- Job: closed room at the back of a welding robot's base, where the cabinet's cables plug in and turn toward the arm.
- Datum: centre of the foot on the floor; x to the back, z up.
- Front: a 1 mm gasket on the base's land at x = 199, about 300 wide, z 10 to 152. M6 threads, 9.5 deep, at y ±138, z 25 and 137.
- Back: a connector plate, 300 x 142, on a 1 mm gasket. M4 screws at y ±75, z 18 and 144, and at y ±142, z 81. It covers the M6 screws.
- Four 10 mm cables need at least 80 mm between land and plate.
- Top: a door 76 (x) x 100 with M4 screws at x 250 ±32, y ±44. A 48 x 76 board hangs from it and must pass.
- An M5 earth screw and an M8 drain plug.
- Turning parts pass above z = 175.
- Dust and splashes, IP54. 400 a year.

The box is a frame, open at front and back, with lands on three sides and threads at many depths. At 400 a year a sand casting in A356 gives that shape without a costly die, and one core forms the inside. Straight walls would not let pattern and core box leave the sand. Both part at x = 250, the middle of the door, and from there the walls along the pull lean in by 1° toward front and back. Outside and room lean alike, so the walls keep their thickness. The front is then 0.9 mm smaller all round than its 300 x 142 mm gasket, and the back 0.7 mm smaller than gasket and plate, which still cover the whole wall.

Walls are 5 mm. The box runs from x = 200 to 291, so the cables have 91 mm to turn in. Each M6 screw passes through a boss that fills its corner and runs into both walls. The heads sit in counterbores 10 mm deep, so that the connector plate lies flat over them. Bosses at least 12 mm across take the plate's M4 screws.

The door's land stands 1 mm above the top, so it can be milled without touching the rest. Under it the top is thickened inward to z = 140 for the threads. The thickening runs from front to back, since a shorter one would lock the core in its box. Threads 13 mm deep would break through into the room, and splashes would creep down the screws. These are 8 mm deep: an M4 x 10 screw reaches in 7 mm, past 2 mm of door and 1 mm of gasket, and at least 3 mm of metal is left under the drilled holes. The door's opening is 54 x 80 mm, which leaves the board 3 mm at the sides and 2 mm at the ends. The drain sits in the floor, where water collects. Front and back are milled flat for the gaskets. Milling leaves sharp edges, and hands and cables pass them. Those of the front, the back and the door's land are broken by 0.4 mm, inside and out, which leaves the gaskets 4.2 mm of wall to lie on.

CAD program (build123d, mm):

```python
"""Connector box."""

import math
from collections import namedtuple
from functools import cache
from build123d import *

STOCK = 2.5
LINK_DRAFT = 1  # degrees, on the walls that pattern and core box are drawn along
LEAD_IN = 0.5  # chamfer at the mouth of a fitted seat
EDGE_BREAK, CHAMFER_TIP = 0.4, 1  # on the cut edges that a hand meets; how far the chamfer mill's point runs below the face
GASKET = 1
BOX_HALF = 150
BOX_Z = (10, 152)
NECK_FLANGE_X = (185, 199)
BOX_X, BOX_WALL = (NECK_FLANGE_X[1] + GASKET, 291), 5
DOOR_X, DOOR_SIZE, DOOR_OPENING = 250, (76, 100), (54, 80)
FLOOR = Location()
AXES = {"X": Axis.X, "Y": Axis.Y, "Z": Axis.Z}
WAYS = {"+X": (1, 0, 0), "-X": (-1, 0, 0), "+Y": (0, 1, 0), "-Y": (0, -1, 0), "+Z": (0, 0, 1), "-Z": (0, 0, -1)}
CUT, SLOPE = Mode.SUBTRACT, math.tan(math.radians(LINK_DRAFT))


def facing(way, at=(0, 0, 0)):
    """The plane through a point that looks the given way."""
    return Plane(at, x_dir=(0, 1, 0) if "X" in way else (1, 0, 0), z_dir=WAYS[way])


def point(axis, level, at=(0, 0)):
    """A sketch's point at a level along an axis. Sketches across X are (y, z), across Y (x, z), across Z (x, y)."""
    return {"X": (level, *at), "Y": (at[0], level, at[1]), "Z": (*at, level)}[axis[-1]]


def corners_of(a, b, centre=(0, 0)):
    return [(centre[0] + i * a, centre[1] + k * b) for i, k in ((1, 1), (-1, 1), (-1, -1), (1, -1))]


def outline(*corners):
    """A face from its corners (u, v) or (u, v, radius). A negative radius is a chamfer."""
    spots, arcs = [Vector(c[0], c[1]) for c in corners], []
    for k, corner in enumerate(corners):
        here, r = spots[k], corner[2] if len(corner) > 2 else 0
        back, ahead = (spots[k - 1] - here).normalized(), (spots[(k + 1) % len(spots)] - here).normalized()
        half = math.acos(max(-1, back.dot(ahead))) / 2
        reach = r / math.tan(half) if r > 0 else -r
        arcs.append((here + back * reach, here + (back + ahead).normalized() * (r / math.sin(half) - r) if r > 0 else None, here + ahead * reach))
    edges = []
    for (start, middle, end), following in zip(arcs, arcs[1:] + arcs[:1]):
        if middle is not None:
            edges.append(Edge.make_three_point_arc(start, middle, end))
        elif (end - start).length > 1e-6:
            edges.append(Edge.make_line(start, end))
        if (following[0] - end).length > 1e-6:
            edges.append(Edge.make_line(end, following[0]))
    return Face(Wire(edges))


def oblong(u, v, r=0):
    """A rectangle from u[0] to u[1] and v[0] to v[1] with round corners."""
    return outline((u[0], v[0], r), (u[1], v[0], r), (u[1], v[1], r), (u[0], v[1], r))


def plate(size, r=0, at=(0, 0)):
    return oblong((at[0] - size[0] / 2, at[0] + size[0] / 2), (at[1] - size[1] / 2, at[1] + size[1] / 2), r)


def across(axis, level):
    return {"X": Plane.YZ.offset(level), "Y": Plane.XZ.offset(-level), "Z": Plane.XY.offset(level)}[axis]


def round_ends(body, axis, edge):
    for end, r in zip((0, -1), edge):
        if r:
            fillet(body.faces().filter_by(AXES[axis]).sort_by(AXES[axis])[end].edges(), r)


def slab(axis, sketch, low, high, edge=(0, 0), to=None):
    """A sketch extruded along an axis from low to high, or lofted to a second one, with its low and its high edge rounded."""
    with BuildPart() as body:
        if to is None:
            extrude(across(axis, low) * sketch, high - low, dir=WAYS["+" + axis])
        else:
            loft([across(axis, low) * sketch, across(axis, high) * to], ruled=True)
        round_ends(body, axis, edge)
    return body.part


def narrowing(axis, sketch, start, end):
    """A slab that has the sketch's size at its start, and is drafted from there to its end."""
    with BuildPart() as body:
        add(slab(axis, sketch, *sorted((start, end))))
        draft(body.faces().filter_by(AXES[axis], reverse=True), facing(("+" if end > start else "-") + axis, point(axis, start)), LINK_DRAFT)
    return body.part


def turned(profile, way="+Z", at=(0, 0, 0)):
    """A profile of (radius, height) corners revolved about the way through a point."""
    plane = facing(way, at)
    with BuildPart() as body:
        revolve(Plane(at, x_dir=plane.x_dir, z_dir=-plane.y_dir) * outline(*profile), Axis(at, plane.z_dir))
    return body.part


Face_ = namedtuple("Face_", "name way level size r at depth", defaults=[(0, 0), STOCK + 1])  # a flat, within a rectangle with round corners
Seat = namedtuple("Seat", "name way mouth floor d at fit island", defaults=[[(0, 0)], False, 0])  # round and flat-bottomed; fit: H7, with a lead-in
Holes = namedtuple("Holes", "name way mouth depth d at kind frame sunk", defaults=["drill", FLOOR, False])  # kind: drill, tap, ream or counterbore; frame: of slanted holes; sunk: with a broken mouth
Rim = namedtuple("Rim", "name way level plans skip hole tool tip", defaults=[None, False, 10, CHAMFER_TIP])  # the broken edge of a face, round plans or inside holes; skip: where higher metal stands by; tool: across the chamfer mill
PITCH = {3: 0.5, 4: 0.7, 5: 0.8, 6: 1, 8: 1.25, 10: 1.5, 12: 1.75}
TAP_DRILL = {3: 2.5, 4: 3.3, 5: 4.2, 6: 5, 8: 6.8, 10: 8.5, 12: 10.2}
CLEARANCE = {3: 3.4, 4: 4.5, 5: 5.5, 6: 6.6, 8: 9, 10: 11, 12: 13.5}


def point_angle(holes):
    return 180 if holes.kind == "counterbore" else 140


def drilled(holes):
    """The drill's diameter, and how deep its full diameter goes."""
    if holes.kind == "tap":
        return TAP_DRILL[holes.d], holes.depth + 2 * PITCH[holes.d]
    return (holes.d - 0.2, holes.depth + 1) if holes.kind == "ream" else (holes.d, holes.depth)


def rim_runs(rim):
    """A rim as runs of lines and arcs. The metal lies on their right, as the tool sees it."""
    runs, plane = [], across(rim.way[1], rim.level)
    for plan in rim.plans:
        for wire in Wire.combine((plan.outer_wire() - rim.skip).edges()) if rim.skip else [plan.outer_wire()]:
            run = (plane * wire).order_edges()
            on_the_right = run[0] @ 0.5 + (run[0] % 0.5).cross(Vector(WAYS[rim.way])) * EDGE_BREAK
            runs.append(run if (plane * plan).is_inside(on_the_right) != rim.hole else [edge.reversed() for edge in run[::-1]])
    return runs


def chamfer_along(edge, way, depth):
    """What a chamfer mill of 90 degrees sweeps beside a line or an arc."""
    start, up = edge @ 0, Vector(WAYS[way])
    left = up.cross(edge % 0)
    tip = start + left * (depth - EDGE_BREAK) - up * depth
    section = Face(Wire.make_polygon([tip, *[tip + (up + left * side) * (depth + EDGE_BREAK) for side in (-1, 1)]]))
    if edge.geom_type == GeomType.LINE:
        return Solid.extrude(section, edge @ 1 - start)
    return Solid.revolve(section, round(math.degrees(edge.length / edge.radius), 8), Axis(edge.arc_center, (start - edge.arc_center).cross(edge % 0)))


def cutters(feature):
    """The solids that a machined feature takes away."""
    axis, sign = feature.way[1], int(feature.way[0] + "1")
    if isinstance(feature, Rim):
        return [chamfer_along(edge, feature.way, feature.tip) for run in rim_runs(feature) for edge in run]
    if isinstance(feature, Face_):
        return [slab(axis, plate(feature.size, feature.r, feature.at), *sorted((feature.level, feature.level + sign * feature.depth)))]
    r = feature.d / 2
    if isinstance(feature, Seat):
        depth, inner = abs(feature.mouth - feature.floor), feature.island / 2
        rim = [(r, -LEAD_IN), (r + LEAD_IN, 0)] if feature.fit else [(r, 0)]
        profile = [(inner, -depth), (r, -depth), *rim, (inner, 0)]
    else:
        d, depth = drilled(feature)
        step = [(d / 2, -feature.depth), (r, -feature.depth)] if feature.kind in ("tap", "ream") else []
        rim = [(r, -EDGE_BREAK), (r + EDGE_BREAK, 0)] if feature.sunk else [(r, 0)]
        profile = [(0, -depth - d / 2 / math.tan(math.radians(point_angle(feature) / 2))), (d / 2, -depth), *step, *rim, (0, 0)]
    frame = feature.frame if isinstance(feature, Holes) else FLOOR
    return [frame * turned(profile, feature.way, point(axis, feature.mouth, at)) for at in feature.at]


def spot_face(name, way, level, d, at=((0, 0),), island=0, depth=STOCK + 1):
    return Seat(name, way, level + int(way[0] + "1") * depth, level, d, list(at), False, island)


BOX_MIDDLE = (0, sum(BOX_Z) / 2)
BOX_SCREWS, BOX_BOSS_D = corners_of(138, 56, BOX_MIDDLE), 19
PLATE_SCREWS = [*corners_of(75, 63, BOX_MIDDLE), (-142, BOX_MIDDLE[1]), (142, BOX_MIDDLE[1])]
DOOR_SCREWS = corners_of(32, 44, (DOOR_X, 0))
BOX_EARTH = (-50, BOX_Z[0] + 22)
BOX_DRAIN = (sum(BOX_X) / 2, 30)
DOOR_FLOOR = BOX_Z[1] - 12  # the underside of the metal that holds the door's threads


def lean(x):
    """What the draft takes off each side at a level. Pattern and core box part at the middle of the door."""
    return abs(x - DOOR_X) * SLOPE


def box_plan(x=DOOR_X):
    """The outside of the box at a level."""
    inset = lean(x)
    return oblong((inset - BOX_HALF, BOX_HALF - inset), (BOX_Z[0] + inset, BOX_Z[1] - inset), 4 - inset)


def room_plan(front, x=DOOR_X):
    """The room at a level, as the core forms it between the bosses. That of the earth screw stands in the front half only."""
    inset, middle = lean(x), BOX_MIDDLE[1]
    side, high = BOX_HALF - BOX_WALL - inset, BOX_Z[1] - BOX_WALL - inset
    corner, edge, boss, r = 4 - inset, 2 + inset, 6 + inset, BOX_BOSS_D / 2 + inset  # radii of the room's corners and the bosses' edges; half the width of small and large bosses
    (box_y, box_z), (plate_y, plate_z), side_y = BOX_SCREWS[0], PLATE_SCREWS[0], PLATE_SCREWS[-1][0]
    upper = [(side_y - boss, middle + boss, edge), (side, middle + boss, corner), (side, box_z - r, corner), (box_y - r, box_z - r, r), (box_y - r, high, corner),
             (plate_y + boss, high, corner), (plate_y + boss, plate_z - boss, edge), (plate_y - boss, plate_z - boss, edge), (plate_y - boss, high, corner)]
    lower = [(y, 2 * middle - z, radius) for y, z, radius in upper[::-1]]
    door_y = DOOR_SIZE[1] / 2 + inset
    half = [*lower, *upper, (door_y, high, corner), (door_y, DOOR_FLOOR - inset, edge)]
    (earth_y, earth_z), low = BOX_EARTH, 2 * middle - high
    earth = [(earth_y - boss, low, corner), (earth_y - boss, earth_z + boss, edge), (earth_y + boss, earth_z + boss, edge), (earth_y + boss, low, corner)] if front else []
    return outline(*half, *[(-y, z, radius) for y, z, radius in half[::-1]], *earth)


def door_plan(size, r):
    """A plan round the middle of the door, whose sides along the pull spread toward the parting."""
    u, v = size[0] / 2, size[1] / 2
    half = [(DOOR_X - u, -v, r), (DOOR_X, -v - u * SLOPE, 50), (DOOR_X + u, -v, r)]
    return outline(*half, *[(x, -y, radius) for x, y, radius in half[::-1]])


DOOR_LAND, DOOR_MOUTH = door_plan((DOOR_SIZE[0], DOOR_SIZE[1] - DOOR_SIZE[0] * SLOPE), 8), door_plan(DOOR_OPENING, 6)


@cache
def connector_box_casting():
    top, reach = BOX_Z[1] + 1 + STOCK, DOOR_SIZE[0] / 2 + 2
    with BuildPart() as land:  # of the battery door; its top falls away from the parting
        add(slab("Z", DOOR_LAND, BOX_Z[1] - 10, top + 1))
        add(slab("Y", outline((DOOR_X - reach, BOX_Z[1] - 11), (DOOR_X + reach, BOX_Z[1] - 11), (DOOR_X + reach, top - reach * SLOPE), (DOOR_X, top), (DOOR_X - reach, top - reach * SLOPE)), -60, 60), mode=Mode.INTERSECT)
    with BuildPart() as box:
        add([narrowing("X", box_plan(), DOOR_X, end) for end in (BOX_X[0] - STOCK, BOX_X[1] + STOCK)])
        add(land.part)
        add([narrowing("X", room_plan(end < DOOR_X), DOOR_X, end) for end in (BOX_X[0] - 5, BOX_X[1] + 5)], mode=CUT)
        add(slab("Z", DOOR_MOUTH, DOOR_FLOOR - 3, BOX_Z[1] + 6), mode=CUT)
    return box.part


DOOR_Z, DRAIN_Z, BOX_SCREW_X = BOX_Z[1] + 1, BOX_Z[0] + 0.5, BOX_X[1] - 10
BOX_JIG = [Holes("earth screw", "+X", DOOR_X, 9, 5, [BOX_EARTH], "tap")]
BOX_CUTS = [Face_("front land", "-X", BOX_X[0], (380, 220), 32, BOX_MIDDLE),
            Face_("back land", "+X", BOX_X[1], (380, 220), 32, BOX_MIDDLE),
            Holes("box screws", "+X", BOX_X[1], 50, CLEARANCE[6], BOX_SCREWS),
            Holes("box screws", "-X", BOX_X[0], 50, CLEARANCE[6], BOX_SCREWS),
            Seat("counterbores", "+X", BOX_X[1], BOX_SCREW_X, 11, BOX_SCREWS),
            Holes("plate screws", "+X", BOX_X[1], 12, 4, PLATE_SCREWS, "tap"),
            Face_("door land", "+Z", DOOR_Z, (150, 170), 32, (DOOR_X, 0)),
            Holes("door screws", "+Z", DOOR_Z, 8, 4, DOOR_SCREWS, "tap"),  # blind, so that no splash creeps in
            spot_face("seat of the drain", "-Z", DRAIN_Z, 18, [BOX_DRAIN], depth=1.5),
            Holes("drain of box and neck", "-Z", DRAIN_Z, BOX_WALL + 3, 8, [BOX_DRAIN], "tap"),
            Rim("outer edge of the front land", "-X", BOX_X[0], [box_plan(BOX_X[0])]),
            Rim("inner edge of the front land", "-X", BOX_X[0], [room_plan(True, BOX_X[0])], hole=True),
            Rim("outer edge of the back land", "+X", BOX_X[1], [box_plan(BOX_X[1])]),
            Rim("inner edge of the back land", "+X", BOX_X[1], [room_plan(False, BOX_X[1])], hole=True),
            Rim("edge of the door land", "+Z", DOOR_Z, [DOOR_LAND], tip=0.6),
            Rim("edge of the door's opening", "+Z", DOOR_Z, [DOOR_MOUTH], hole=True)]
blank = connector_box_casting()
features = BOX_JIG + BOX_CUTS

with BuildPart() as piece:
    add(blank)
    for kind in (Face_, Seat, Holes, Rim):
        if cuts := [cutter for feature in features if isinstance(feature, kind) for cutter in cutters(feature)]:
            add(cuts, mode=CUT, clean=False)

result = piece.part
```
